- A pivot between a 15 mm thick steel plate and a swinging rod in a robot's lifting linkage. Eight per robot, 8,000 a year.
- The plate has a 20 mm reamed hole. Nothing may stand out of its back, since one of these plates bolts flat against a gearbox.
- The rod carries a lined bush, bore 20 mm and 12 mm wide. Measured from the plate's front face, the bush lies from 6.8 to 18.8 mm.
- Another part passes 25.6 mm from the same face.
- The rod pulls with up to 6.7 kN at the bush's middle, and swings for a million lifts without grease.
- The rod must come off for service; the pin may stay in its plate.

The pin stands out of its plate on one side only, so bending at the plate's face governs. The moment is 6.7 kN × 12.8 mm = 86 N m, and a 20 mm section sees 109 MPa. Heat-treated 42CrMo4 has ample reserve.

The shank is 20.06 mm for a press fit, and 15 mm long so that it ends flush at the back. A 26 mm collar, 6 mm thick, stops the pressing at the right depth and spaces the rod, with 0.8 mm of play on each side of the bush.

The journal is 19.96 mm, running clearance for the bush. A groove for a standard 20 mm circlip starts at 19.6 mm, so the rod comes off with pliers. The end at 23.5 mm clears the passing part by 2.1 mm.

It is turned from both ends, hardened on the journal, and ground on shank and journal.

The part in CadQuery (millimetres):

```python
"""Link pin."""

import cadquery as cq

LEAD_IN = 0.8  # chamfer on pins, spigots and bores
GROOVE_W = 1.3
LEVER_T = 15
ROD_T = 12
PIN_D, PIN_PRESS, RUN_PLAY, COLLAR_D, COLLAR_T, END_PLAY, PIN_L = 20, 0.06, 0.04, 26, 6, 0.8, 23.5
ROD_OFF = COLLAR_T + END_PLAY
PIN_GROOVE, PIN_GROOVE_D = ROD_OFF + ROD_T + END_PLAY, 19

shank, journal = PIN_D + PIN_PRESS, PIN_D - RUN_PLAY
result = (
    cq.Workplane("XY")
    .workplane(offset=-LEVER_T)
    .circle(shank / 2)
    .extrude(LEVER_T)
    .faces(">Z")
    .workplane()
    .circle(COLLAR_D / 2)
    .extrude(COLLAR_T)
    .faces(">Z")
    .workplane()
    .circle(journal / 2)
    .extrude(PIN_GROOVE - COLLAR_T)
    .faces(">Z")
    .workplane()
    .circle(PIN_GROOVE_D / 2)  # DIN 471 groove
    .extrude(GROOVE_W)
    .faces(">Z")
    .workplane()
    .circle(journal / 2)
    .extrude(PIN_L - PIN_GROOVE - GROOVE_W)
    .faces("<Z or >Z")
    .edges()
    .chamfer(LEAD_IN)
)
```
